Three sockets at 32.4 mm pitch each guide a plug-in surge module onto live clips, so 60,000 are needed a year for indoor use. Measured from the middle of the face where the module stops (x right, y back, z up), the module is 24 × 64 mm, with 1.21 × 8 mm blades at z -17.5, 13 and 25, a leading key at x 0 to 5.4, z ±3 that must not enter inverted, and gas vents on its right at y -20 to -13.5, z -15 to -6. In front the socket fills a panel opening at y -32 that is 70 mm high, or 73 mm beyond x ±12, where it is notched for corner lugs; behind, it sits on a base at y 5.8 with screw bosses at z ±39 and 2.4 mm pegs at (±4.07, ±43.07), and encloses a shutter 17 × 63 × 3.5 mm that a 3.4 mm spring, seated at x 12.3, slides 3.4 mm left. With the module in, the shutter lies at x -7 to 10, and its two guide slots, 1.8 mm wide at z ±6, run from x -5.6 to 8.6.

Live clips lie just behind this socket, so it must insulate and resist flame. Flame-retardant polycarbonate does both, and 60,000 a year pays for a mould.

The pocket is 24.6 × 64.6 mm at its floor, 0.3 mm clear of the module on each side. Draft of 0.6° widens it to 25.3 × 65.3 mm at the mouth, which helps the module in. The front rim is 32.2 mm wide, so neighbouring sockets leave a gap of only 0.2 mm.

Blade slots narrow to 2.4 × 9 mm and flare toward the user to catch the blades. The key's opening starts at x -1. An inverted key would need x -5.4 to 0, so its widening ramp meets the floor.

Behind the floor, 3.8 mm of depth houses the shutter. Two ribs guide it and stop it at both ends, and two more keep the spring in place.

The ears have 9 mm round ends that nest between the base's pegs. A notch in the right wall leads the module's gas into the box behind the panel.

CAD program (CadQuery, mm):

```python
"""Bay."""

from math import radians, sin, tan
import cadquery as cq

PANEL_Y, RECESS = 18, 21
DOOR_Y = PANEL_Y - RECESS  # inner face of the closed door, in front of the panel
PITCH = 32.4
MOD_W, MOD_H, MOD_R = 24, 64, 4.5
MOD_L = 52
MOD_Y = DOOR_Y + 1
WALL, RIB, DRAFT, PLAY = 2, 1.4, 0.6, 0.2
VENT_Y = (32, 38.5)
VENT_Z = -10.5
VENT_PITCH = 3.5
BLADES = (-17.5, 13, 25)  # z
BLADE_W = 8
KEY_W = 5.4
KEY_T = 6
RIM_H, RIM_PROUD, LUG_W, LUG_H = 69, 1, 3.6, 1.5
FLOOR_Y = MOD_Y + MOD_L
BAY_W, BAY_H, BAY_R, BAY_WALL = MOD_W + 0.6, MOD_H + 0.6, MOD_R + 0.3, 1.7
SKIRT, EAR_Z, EAR_W, SLOT_W, FUNNEL = 5.8, 39, 9, 2.4, 20
KEYWAY, KEY_FUNNEL = ((-1, KEY_W + 2 * PLAY), (-KEY_T / 2 - 0.5, KEY_T / 2 + 0.5)), 30
SHUTTER_X = (-7, 10)
SHUTTER_TRAVEL = 3.4
GUIDE_X, GUIDE_Z, OVERTRAVEL = (-5.6, 8.6), 6, 0.5
CLEAR = 3.2
SIDES = (-1, 1)


def span(size, middle=0):
    return middle - size / 2, middle + size / 2


def pad(y, x, z, r=0, draft=DRAFT):
    """Block over x and z, narrowing by the draft from y[0] to y[1]."""
    profile = cq.Sketch().rect(x[1] - x[0], z[1] - z[0])
    if r:
        profile = profile.vertices().fillet(r)
    start = cq.Plane(
        origin=(sum(x) / 2, y[0], sum(z) / 2),
        xDir=(1, 0, 0),
        normal=(0, 1 if y[1] > y[0] else -1, 0),
    )
    return cq.Workplane(start).placeSketch(profile).extrude(abs(y[1] - y[0]), taper=draft)


BAY_FRONT = PANEL_Y - RIM_PROUD - FLOOR_Y

bay = pad(
    (BAY_FRONT, SKIRT),
    span(BAY_W + 2 * BAY_WALL + 0.8),
    span(RIM_H - PLAY),
    BAY_R + BAY_WALL + 0.4,
)

# rim with four lugs
rim = cq.Workplane("XZ", origin=(0, BAY_FRONT, 0)).rect(PITCH - PLAY, RIM_H).extrude(-WALL)
lugs = (
    cq.Workplane("XZ", origin=(0, BAY_FRONT, 0))
    .pushPoints([(s * (PITCH - PLAY - LUG_W) / 2, 0) for s in SIDES])
    .rect(LUG_W, RIM_H + 2 * LUG_H)
    .extrude(-WALL)
)
bay = bay.union(rim.union(lugs))

web = [(BAY_FRONT + WALL, RIM_H / 2), (SKIRT, RIM_H / 2 + 0.4)]
bay = bay.union(
    cq.Workplane("YZ")
    .polyline(web + [(y, -z) for y, z in web[::-1]])
    .close()
    .extrude(EAR_W / 2, both=True)
)

# screw ears
ears = (
    cq.Workplane("XZ", origin=(0, SKIRT, 0))
    .slot2D(2 * EAR_Z + EAR_W, EAR_W, 90)
    .pushPoints([(0, s * EAR_Z) for s in SIDES])
    .circle(CLEAR / 2)
    .extrude(WALL)
)
bay = bay.union(ears)

mouth = -BAY_FRONT * sin(radians(DRAFT))
bay = bay.cut(pad((BAY_FRONT, 0), span(BAY_W + 2 * mouth), span(BAY_H + 2 * mouth), BAY_R + mouth))
bay = bay.cut(pad((SKIRT, WALL), span(BAY_W), span(BAY_H), BAY_R))

# ways for the three blades and the key, funnelled to lead them in
flare = WALL * tan(radians(FUNNEL))
for z in BLADES:
    bay = bay.cut(
        pad((0, WALL), span(SLOT_W + 2 * flare), span(BLADE_W + 1 + 2 * flare, z), draft=FUNNEL)
    )
key_flare = WALL * tan(radians(KEY_FUNNEL))
key_x, key_z = ((low - key_flare, high + key_flare) for low, high in KEYWAY)
bay = bay.cut(pad((0, WALL), key_x, key_z, draft=KEY_FUNNEL))

# notch in the side wall, beside the module's vent slots
bay = bay.cut(
    pad(
        (SKIRT, VENT_Y[0] - MOD_L - 1),
        (BAY_W / 2 - 0.4, PITCH / 2),
        span(3 * VENT_PITCH + 1, VENT_Z),
    )
)

for s in SIDES:  # shutter guides and spring seat
    bay = bay.union(
        pad(
            (WALL, SKIRT - 1),
            (GUIDE_X[0] + OVERTRAVEL, GUIDE_X[1] - SHUTTER_TRAVEL),
            span(RIB, s * GUIDE_Z),
        )
    )
    bay = bay.union(
        pad(
            (WALL, SKIRT - 1),
            (SHUTTER_X[1] + OVERTRAVEL + PLAY, BAY_W / 2 + 1),
            span(RIB, s * 2.6),
        )
    )

result = bay
```
